- Lowest shelf of a goods rack on a mobile robot; loose cartons stand on it and must not slide off when it brakes.
- Datum: middle of the shelf's underside; x lengthwise.
- Posts: 38 mm square, centred at x ±361, y ±209.
- Ledges on the posts carry the shelf, with plain 7 mm holes for M6 screws and nuts at x ±361, y ±168.
- Two stiffening channels, 25 mm wide, run lengthwise underneath at y ±100, each held by M6 screws at x ±361.
- Below lie four bolts with 13 mm heads, at x ±323, y ±125. They must come out with the shelf in place.
- Load: 80 kg, spread out.
- Room: inside the robot's outline of 890 x 580 mm.
- 500 a year, dry halls.

The channels carry the goods lengthwise, so the sheet only has to bridge between them and hand their ends over to the ledges. It is a tray of 2.5 mm aluminium 5052, 760 x 456 mm, laser cut and bent.

An 18 mm lip on all four sides keeps the cartons in. At the short ends it also works as a beam. Each channel end brings 196 N, 68 mm from the nearest ledge screw, which makes 13 N m. Lip and a 40 mm strip of floor take that at about 60 MPa.

Each corner has a 39 mm square notch, which clears the post by 1 mm and leaves the lips open there, with no corner to weld. The eight screw holes are 7 mm. Four 16 mm holes stand over the bolts below, so that a key and the bolts themselves pass through. They miss the channels by 4.5 mm.

The part in build123d (millimetres):

```python
"""Bottom shelf. On its two ribs it takes all the goods alone."""

from build123d import *

COLUMN_X = 323
COLUMN_Y = 125
PROFILE = 38
RACK_L = 760
RACK_W = 456
POST_X = (RACK_L - PROFILE) / 2
CROSS_L = RACK_W - 2 * PROFILE
SHELF_T = 2.5
SHELF_LIP = 18
SHELF_HOLE_D = 7
ANGLE_HOLE = 22
RIB_Y = 100
DRIVER_HOLE_D = 16
QUARTERS = [(1, 1), (1, -1), (-1, 1), (-1, -1)]
Z = Vector(0, 0, 1)


def grid(pitch, centre=(0, 0)):
    """The four corners of a hole pattern."""
    return [(centre[0] + i * pitch[0] / 2, centre[1] + j * pitch[1] / 2) for i, j in QUARTERS]


def bent_section(line, t, radius=None):
    """Section of a sheet that lies to the left of the line; the inside radius is one thickness unless given."""
    line, radius = [Vector(p) for p in line], radius or t
    ways = [(b - a).normalized() for a, b in zip(line, line[1:])]
    pairs = list(zip([ways[0], *ways], [*ways, ways[-1]]))
    other = [p + Z.cross(a + b) * (t / (1 + a.dot(b))) for p, (a, b) in zip(line, pairs)]
    with BuildSketch() as section:
        Polygon(*line, *reversed(other), align=None)
        for p, q, (a, b) in list(zip(line, other, pairs))[1:-1]:
            outside, inside = (p, q) if a.cross(b).Z > 0 else (q, p)
            fillet(section.vertices().sort_by_distance(inside)[0], radius)
            fillet(section.vertices().sort_by_distance(outside)[0], radius + t)
    return section.sketch


def tray(length, width, height, t, notch):
    """A floor on z = 0 with four flanges bent up, and a square notch at each corner."""
    with BuildPart() as part:
        for plane, across, along in ((Plane.XZ, length, width), (Plane.YZ, width, length)):
            section = bent_section([(-across / 2, height), (-across / 2, 0), (across / 2, 0), (across / 2, height)], t)
            extrude(plane * section, along / 2 - notch, both=True)
    return part.part


COLUMNS = grid((2 * COLUMN_X, 2 * COLUMN_Y))
SHELF_SCREWS = grid((2 * POST_X, CROSS_L - 2 * ANGLE_HOLE))


def make_shelf():
    with BuildPart() as part:
        add(tray(RACK_L, RACK_W, SHELF_LIP, SHELF_T, PROFILE + 1))
        with Locations(*SHELF_SCREWS):
            Hole(SHELF_HOLE_D / 2)
    return part.part


RIB_SCREWS = grid((2 * POST_X, 2 * RIB_Y))

with BuildPart() as part:
    add(make_shelf())
    with Locations(*RIB_SCREWS):
        Hole(SHELF_HOLE_D / 2)
    with Locations(*COLUMNS):
        Hole(DRIVER_HOLE_D / 2)

result = part.part
```
